When a crew connects load cables to our generator set, the cables hang from the breaker's bars and pull on their lugs. I need a rail below the switchgear cabinet to strap them to.

It goes between the cabinet's two legs, which are 584 mm apart inside and reach from 430 to 630 mm out from the set's centre line. Each leg has a cable window that ends at 608 mm above ground; the cabinet's floor begins at 716 mm.

Measured from the middle between the legs, the four load cables come down at ±35 and ±105 mm, and a 22 mm earth cable at -140 mm. The earth cable's centre is 565 mm out from the centre line. Crews work from the outside. The rail takes the cables' weight and the odd tug, in damp air. One per set, 120 a year.

A folded angle of 3 mm S235 suits this: the upright leg takes the straps and the lower leg keeps it from bending over the 584 mm span. It is laser-cut with its slots, rounded along its top and round the slots, folded once, welded to both legs and painted with them against the damp.

The outer face stands 554 mm from the centre line, which is where the 22 mm earth cable touches it. The 30 mm lower leg points inward, so its edge stays away from the cables. The upright leg's top edge and the slots' edges do bear on cables and straps, and square from the laser they would chafe the insulation. They are rounded to 1 mm on both faces of the sheet, which leaves 1 mm of its 3 mm flat between.

The upright leg is 40 mm high, from 640 to 680 mm above ground. There the rail's ends meet solid plate above the legs' windows, and 36 mm stays free below the cabinet's floor for hands and straps.

Ten slots of 8 x 16 mm follow at 35 mm pitch. With that pitch every cable, at ±35, ±105 and -140 mm, hangs midway between two slots, so a strap goes in at one side of it and out at the other.

The model, in build123d:

```python
"""Cleat rail.

The origin is midway between the legs, at the foot of the outer face: 640 above ground and 554 out from the set's centre line. y points inward, z up.
"""

import math
from build123d import *

T = 2
LEG_T = 8
LEG_X = 270
CLEAT_T = 3
CUT = Mode.SUBTRACT
WAY = {"x": Vector(1, 0, 0), "y": Vector(0, 1, 0), "z": Vector(0, 0, 1)}
X, Y, Z = WAY.values()


def rounded(points, radii, closed):
    """The lines and arcs through corners with these radii."""
    corners = []
    for k, (p, r) in enumerate(zip(points, radii)):
        if r:
            a, b = (points[k - 1] - p).normalized(), (points[(k + 1) % len(points)] - p).normalized()
            half = math.radians(a.get_angle(b)) / 2
            corners.append([p + a * (r / math.tan(half)), p + (a + b).normalized() * (r / math.sin(half) - r), p + b * (r / math.tan(half))])
        else:
            corners.append([p])
    edges = []
    for corner, following in zip(corners, corners[1:] + corners[:closed]):
        if len(corner) == 3:
            edges.append(Edge.make_three_point_arc(*corner))
        if (following[0] - corner[-1]).length > 1e-6:
            edges.append(Edge.make_line(corner[-1], following[0]))
    return Wire(edges)


def outline(corners):
    """A sketch inside corners (u, v) or (u, v, radius)."""
    return Face(rounded([Vector(c[:2]) for c in corners], [c[2] if len(c) > 2 else 0 for c in corners], True))


def rect(u0, u1, v0, v1, r=0):
    return outline([(u0, v0, r), (u1, v0, r), (u1, v1, r), (u0, v1, r)])


def pad(w, h, r=0, at=(0, 0)):
    return rect(at[0] - w / 2, at[0] + w / 2, at[1] - h / 2, at[1] + h / 2, r)


def folded(path, t=T, r=T):
    """The section of a folded sheet that lies to the left of path; r, or a corner's third number, is the inside radius."""
    points = [Vector(p[:2]) for p in path]
    lefts = [Z.cross(b - a).normalized() for a, b in zip(points, points[1:])]
    face, back = [], []
    for given, p, a, b in zip(path, points, lefts[:1] + lefts, lefts + lefts[-1:]):
        turn, inside = a.cross(b).Z, given[2] if len(given) > 2 else r
        q = p + (a + b) * (t / (1 + a.dot(b)))
        face.append((p.X, p.Y, inside + t * (turn > 0) if abs(turn) > 1e-9 else 0))
        back.append((q.X, q.Y, inside + t * (turn < 0) if abs(turn) > 1e-9 else 0))
    return outline(face + back[::-1])


def prism(sketch, axis, start, end, mode=Mode.ADD, at=Location()):
    """Extrudes a sketch, or several, along an axis. Their u, v are y, z along x; x, z along y; x, y along z."""
    plane = {"x": Plane.YZ.offset(start), "y": Plane.XZ.offset(-start), "z": Plane.XY.offset(start)}[axis]
    faces = [at * plane.location * face for face in (sketch if isinstance(sketch, list) else [sketch])]
    extrude(faces, end - start, dir=way_of(at, WAY[axis]), mode=mode)


def way_of(place, way=Z):
    return (place * Pos(way)).position - place.position


half = LEG_X + 30 - LEG_T
with BuildPart() as rail:
    prism(folded([(0, 40), (0, 0), (30, 0)], CLEAT_T, CLEAT_T), "x", -half, half)
    prism([pad(8, 16, 4, (35 * (k + 0.5), 24)) for k in range(-5, 5)], "y", 0, CLEAT_T, CUT)
    top = rail.faces().sort_by(Axis.Z)[-1].edges().filter_by(Axis.X)
    slots = [edge for face in rail.faces().filter_by(Plane.XZ) for slot in face.inner_wires() for edge in slot.edges()]
    fillet([*top, *slots], 1)  # cables and straps bear on these edges

result = rail.part
```
